- First driver of a servo's gear train, on the motor's shaft.
- Heights are from the motor's front face. Shaft 1 mm, end at 2.7; straight knurl 1.06 across from 1.2 to 2.5. The motor's bush, 4 across, stands 0.6 high.
- Drives a nylon wheel at 6.4 mm centres: 42 teeth, module 0.25, 22.5° pressure angle, profile shift −0.3, 10.9 across the tips, face from 1.4 to 2.2. The reduction is 4.67:1. The wheel is lowered on from above, after the pinion is in place.
- Another wheel passes overhead at 4.0.
- 0.8 mN·m at stall, 16,000 rpm, reversing; greased.
- 100,000 a year.

42 / 4.67 gives nine teeth. With so few, the profile is shifted by +0.4 modules, which thickens the roots and leaves 0.4 mm of wall between root and bore.

The load is light: 0.8 mN·m / 1.125 mm = 0.7 N on the teeth. Plain PA6 carries that, and it can stretch over the knurl. The bore is 0.97 mm, so the knurl bites by 0.09 on the diameter.

The bore is blind and 1.8 mm deep. Pressed until the shaft's end meets its floor, the pinion sits at 0.9, clear of the bush by 0.3, with no gauge needed. It is 2.5 mm long and ends at 3.4, under the wheel overhead.

It is moulded with a single gate on the closed end, where nothing runs. The teeth are chamfered by 0.2 mm at that end so that the wheel slides into mesh.

CAD program (build123d, mm):

```python
"""Pinion. Pressed over the knurl of the motor's shaft, down to the floor of its blind bore.
z = 0 is its open end, 0.9 above the motor's front face"""

from collections import namedtuple
from math import acos, cos, degrees, pi, radians, sin, tan
from build123d import *

LEAD_IN = 0.3
MOTOR_X = 6.4
Stage = namedtuple("Stage", "module pinion wheel face centres angle shift addenda backlash")
STAGE_1 = Stage(0.25, 9, 42, 0.8, MOTOR_X, 22.5, 0.4, (0.95, 1.05), 0.08)
TIP_CLEARANCE = 0.3  # in modules
TOOTH_CHAMFER = 0.2  # on the end of each pinion, over which its wheel slides into mesh
PINION_Z, PINION_H, PINION_BORE = 0.9, 2.5, 0.97
MOTOR_SHAFT_OUT = 2.7


def gear_outline(teeth, module, angle, shift, addendum, dedendum, thinned=0.0, phase=0.0):
    """An involute spur gear with rounded roots. At phase 0 a tooth points along +X, at 0.5 a gap."""
    alpha, pitch_r = radians(angle), module * teeth / 2
    base_r, tip_r, root_r = pitch_r * cos(alpha), pitch_r + module * (addendum + shift), pitch_r - module * (dedendum - shift)
    foot_r = max(base_r, root_r + 0.35 * module)
    thickness = module * (pi / 2 + 2 * shift * tan(alpha)) - thinned

    def flank(r, side, middle=0.0):
        roll = acos(base_r / r)
        half = thickness / (2 * pitch_r) + tan(alpha) - alpha - tan(roll) + roll
        return polar(r, middle + side * degrees(half))

    step, rising = 360 / teeth, (foot_r, (foot_r + tip_r) / 2, tip_r)
    with BuildLine() as tooth:
        ThreePointArc(*(flank(r, -1) for r in rising))
        ThreePointArc(flank(tip_r, -1), (tip_r, 0), flank(tip_r, 1))
        ThreePointArc(*(flank(r, 1) for r in reversed(rising)))
        ThreePointArc(flank(foot_r, 1), polar(root_r, step / 2), flank(foot_r, -1, step))
    with BuildSketch() as outline:
        make_face([edge.rotate(Axis.Z, (k + phase) * step) for k in range(teeth) for edge in tooth.edges()])
    return outline.sketch


def pinion_outline(stage, phase=0.0):
    """At phase 0 a gap points along -X, at 0.5 a tooth."""
    own, mate = stage.addenda
    return gear_outline(stage.pinion, stage.module, stage.angle, stage.shift, own, mate + TIP_CLEARANCE, phase=phase + (stage.pinion + 1) / 2)


def chamfered(outline, bottom, top, tip_r, size):
    """A toothed outline from bottom to top, with the upper ends of its teeth chamfered."""
    with BuildPart() as toothed:
        extrude(level(bottom) * outline, top - bottom, (0, 0, 1))
        with BuildSketch(Plane.XZ):
            Polygon((tip_r - size, top), (tip_r + size, top - 2 * size), (tip_r + size, top), align=None)
        revolve(axis=Axis.Z, mode=Mode.SUBTRACT)
    return toothed.part


def pinion_teeth(stage, bottom, top, phase=0.0):
    tip_r = stage.module * (stage.pinion / 2 + stage.shift + stage.addenda[0])
    return chamfered(pinion_outline(stage, phase), bottom, top, tip_r, TOOTH_CHAMFER)


def bore(d, depth, lead_in=LEAD_IN):
    """The room of a hole that enters at z = 0 and runs up, with its lead-in."""
    with BuildPart() as room:
        with BuildSketch(Plane.XZ):
            Polygon((0, 0), (d / 2 + lead_in, 0), (d / 2, lead_in), (d / 2, depth), (0, depth), align=None)
        revolve(axis=Axis.Z)
    return room.part


def polar(r, angle):
    return r * cos(radians(angle)), r * sin(radians(angle))


def level(z, x=0.0):
    """A sketch plane at height z, centred on the axis at x."""
    return Plane((x, 0, z), x_dir=(1, 0, 0), z_dir=(0, 0, 1))


with BuildPart() as pinion:
    add(pinion_teeth(STAGE_1, 0, PINION_H))
    add(bore(PINION_BORE, MOTOR_SHAFT_OUT - PINION_Z), mode=Mode.SUBTRACT)

result = pinion.part
```
